A flapping drone's wing root is a 12 mm thick nylon core with one of these plates on its top and one underneath; the plates carry the wing's bending, up to 6.7 N m. Take the hinge axis as s = 0 and the spar's axis as y = 0, in mm. Two hinge arms, 4 mm wide, are centred at y = 9 and y = -15.3, each with a 10 mm bearing at s = 0. A push rod's ball joint, 11 mm wide, works at s = 30, y = 0 and needs the plate open above and below it. The 6 mm spar tube is held in the core from s = 39 to 64. Forty plates are needed a year, as light as they can be.

The two plates work as flanges, 13 mm apart between their middles, so each carries 6.7 / 0.013 = 515 N. The tightest place is beside the ball joint, where an 11 mm slot leaves two legs of 4.5 mm. The leg toward the nearer hinge arm takes 15.3 / 24.3 of the load, and 324 N over 4.5 mm2 is 72 MPa. That is low for 7075, so I stay with 1 mm sheet.

The plate is routed to a lopsided Y that follows the arms and the spar. It is bonded to the core with epoxy, which spreads the load along the whole outline, and eight M2 screws clamp it. Four of them stand 7.4 mm either side of the hinge axis, clear of the bearings. The other four stand 5.3 mm either side of the spar's axis, clear of the tube. Two of these can also draw a split core tight on the spar.

The model, in build123d:

```python
"""Root plate. Bonded to the holder with epoxy and screwed through it, so that the two plates carry the wing's moment as flanges."""

from build123d import *

M2_HOLE = 2.2
HINGE_BEARING = dict(bore=4, ring=5.8, outside=10, wide=4, flange=11.6, lip=0.8)      # MF104ZZ, 270 N static
BIG_BALL = dict(bore=3, ball=7, neck=4.4, wide=11, ring=10.5, thick=3, shank=4.8, reach=15, thread=7.5)  # M3 ball link with a PTFE liner
ARM = 4
CENTRE_SUPPORT = 12
BUSH_NOSE = 1
BUSH_COLLAR = 0.5
BUSH_PITCH = BUSH_NOSE + ARM + HINGE_BEARING["lip"] + BUSH_COLLAR
REAR_ARM = CENTRE_SUPPORT / 2 + BUSH_NOSE + ARM / 2
FRONT_ARM = -(REAR_ARM + BUSH_PITCH)
ROOT_PLATE = 1
WAIST = 5.5
ROOT_TAIL = -9.8
ROOT_END = 64
FORK = BIG_BALL["wide"] / 2
FORK_OUT = 10
ROOT_OUTLINE = [(ROOT_TAIL, REAR_ARM - ARM / 2, 1.9), (15, REAR_ARM - ARM / 2, 15), (23, FORK, 10), (37, FORK, 2.5), (37, -FORK, 2.5), (24, -FORK, 5),
                (12, FRONT_ARM + ARM / 2, 10), (ROOT_TAIL, FRONT_ARM + ARM / 2, 1.9), (ROOT_TAIL, FRONT_ARM - ARM / 2, 1.9), (13.5, FRONT_ARM - ARM / 2, 12),
                (25, -FORK_OUT, 3), (45, -FORK_OUT, 5), (50, -WAIST, 3), (56, -WAIST, 1.2), (57.5, -8, 1.5), (ROOT_END, -8, 2.5), (ROOT_END, 8, 2.5), (57.5, 8, 1.5),
                (56, WAIST, 1.2), (50, WAIST, 3), (45, FORK_OUT, 5), (23, FORK_OUT, 10), (15, REAR_ARM + ARM / 2, 15), (ROOT_TAIL, REAR_ARM + ARM / 2, 1.9)]
ROOT_SCREWS = [(s, y) for y in (REAR_ARM, FRONT_ARM) for s in (-7.4, 7.4)] + [(s, y) for s in (45, 60.5) for y in (-5.3, 5.3)]


def rounded(corners, plane=Plane.XY):
    """A flat outline through (u, v, corner radius)."""
    with BuildSketch(plane) as outline:
        with BuildLine():
            FilletPolyline(*[c[:2] for c in corners], radius=[c[2] for c in corners], close=True)
        make_face()
    return outline.sketch


with BuildPart() as plate:
    extrude(rounded(ROOT_OUTLINE), ROOT_PLATE, dir=(0, 0, 1))
    with Locations(*ROOT_SCREWS):
        Hole(M2_HOLE / 2)

result = plate.part
```
